A small swing clamp has to be carried on the back of a pressure plate, which an air-driven arm swings up and down, so weight matters. Take x outboard from the side of the arm's bar, h as height, and z from the plate's back. The clamp's body is 40 square, stands at h = 230 with its axis at x = 20.5, z = 43, and has long M5 screws on a 28 square. It pulls with 189 N at z = −17. The plate ends at h = 250, has holes for M6 screws at x = 13, h = 212 and x = 28, h = 238, and a window from x = 30 to 70 and h = 60 to 220 that must stay open. Six a year are needed.

It is an L-shaped step, milled from 6061 aluminium in three set-ups to keep the arm light.

Below h = 230 a ledge 63 deep carries the clamp's whole 40 mm square. Above it only a 12 mm flange remains, which takes the upper M6 screw and stays 11 clear of the clamp's body. The lower M6 goes into the thick part. The block starts 0.5 from the bar and is 40 wide; where the plate's window passes, its corner is cut away to the same outline.

Two M5 screws on a diagonal hold the clamp. The pull tips it about the ledge's outer edge, 80 mm from the force, and the screw nearer the plate resists at 34: 189 × 80 / 34 = 445 N at most, easy for M5. The other screw stands over the window's rounded corner and still gets at least 10 mm of thread.

The model, in build123d:

```python
"""Right swing block.

In the finished solid x runs inboard, with the bar's side at x = -460; y is the height h, and z = 0 lies on the plate's back.
"""

from types import SimpleNamespace as Sizes
from build123d import *

SIDES = (-1, 1)  # left, right
DOWN = (0, 0, -1)
REAR = (0, 1, 0)
HIGH = (Align.CENTER, Align.CENTER, Align.MAX)
PITCH = {4: 0.7, 5: 0.8, 6: 1, 8: 1.25, 10: 1.5}
TAP_DRILL = {4: 3.3, 5: 4.2, 6: 5, 8: 6.8, 10: 8.5}
THREAD_DEPTH = {4: 10, 5: 13, 6: 14, 8: 17, 10: 17}
SHIM_T = 2  # a pack of 0.5, 1 and 2, picked on a master box
M5_PORT = (5, 0.8)
SWING = Sizes(bore=25, stroke=28, out=3, side=40, length=75, rod=12, stands=20, collar=27, piston=14, holes=28, port=M5_PORT, ports=(27, 43), thread=6, nose=(23, 15))
OUTER_X = 485
CLAMP_MOUNT = 63.5
ARM_OFFSET = 34
ARM_FAR = 43
BAR_Y = CLAMP_MOUNT + ARM_FAR + SHIM_T
OUTER_BAR_X = OUTER_X - ARM_OFFSET
BAR_W = 18
BAR_START = 200
FRAME_T = 10
OUTER_FRAME = Sizes(x=(40, 560), h=(30, 250), thick=FRAME_T, corner=6, windows=((70, 410), (490, 530)), rim=30, notch=None)
WINDOW_R = 10
PANEL_Y = FRAME_T - BAR_Y
SWING_X, SWING_H, BLOCK_W = OUTER_BAR_X + (BAR_W + SWING.side) / 2 + 0.5, 230, {-1: 50, 1: 40}
SWING_REACH, SWING_BITE, BLOCK_FLANGE, BLOCK_WEB, BLOCK_SCREWS = 60, 7, 12, 16, ((473, 212), (488, 238))
SWING_Y = PANEL_Y + SWING_BITE - SWING_REACH


def on(normal, points):
    """Places on a face that looks along normal."""
    return Locations(*[Plane(tuple(p), z_dir=normal).location for p in points])


def drilled(d, depth):
    Cylinder(d / 2, depth, align=HIGH, mode=Mode.SUBTRACT)


def tapped(m, through=None):
    drilled(m, through or THREAD_DEPTH[m])
    if not through:
        drilled(TAP_DRILL[m], THREAD_DEPTH[m] + 3 * PITCH[m])


def handed(part, side):
    """The piece as drawn, or its mirror image; the right block is the mirrored one."""
    with BuildPart() as piece:
        add(part if side > 0 else mirror(part, Plane.YZ, mode=Mode.PRIVATE))
    return piece.part


def level(spots, z):
    return [(x, y, z) for x, y in spots]


OUTER_HAND = {-1: 1, 1: -1}
BLOCK_X, BLOCK_AXIS = SWING_X - SWING.side / 2, -BAR_Y - SWING_Y
BLOCK_DEEP = BLOCK_AXIS + SWING.side / 2
BLOCK_TAPS = [(SWING_X + s * SWING.holes / 2, SWING_H, BLOCK_AXIS + s * SWING.holes / 2) for s in SIDES]


def block_outline(side):
    """It keeps clear of the plate's small window."""
    (start, end), (h0, h1) = OUTER_FRAME.windows[1], OUTER_FRAME.h
    with BuildSketch() as outline:
        with Locations((BLOCK_X, BAR_START)):
            Rectangle(BLOCK_W[side], h1 - BAR_START, align=(Align.MIN, Align.MIN))
        with Locations(((start + end) / 2, (h0 + h1) / 2)):
            RectangleRounded(end - start, h1 - h0 - 2 * OUTER_FRAME.rim, WINDOW_R, mode=Mode.SUBTRACT)
    return outline.sketch


side = 1

with BuildPart() as block:
    extrude(block_outline(side), amount=BLOCK_DEEP)
    with Locations((BLOCK_X, SWING_H, BLOCK_FLANGE)):
        Box(BLOCK_W[side], BLOCK_DEEP, BLOCK_DEEP, align=Align.MIN, mode=Mode.SUBTRACT)
    with on(DOWN, level(BLOCK_SCREWS[:1], 0)):
        tapped(6)
    with on(DOWN, level(BLOCK_SCREWS[1:], 0)):
        tapped(6, BLOCK_FLANGE)
    with on(REAR, BLOCK_TAPS[:1]):
        tapped(5)
    with on(REAR, BLOCK_TAPS[1:]):
        tapped(5, BLOCK_WEB)

result = handed(block.part, OUTER_HAND[side])
```
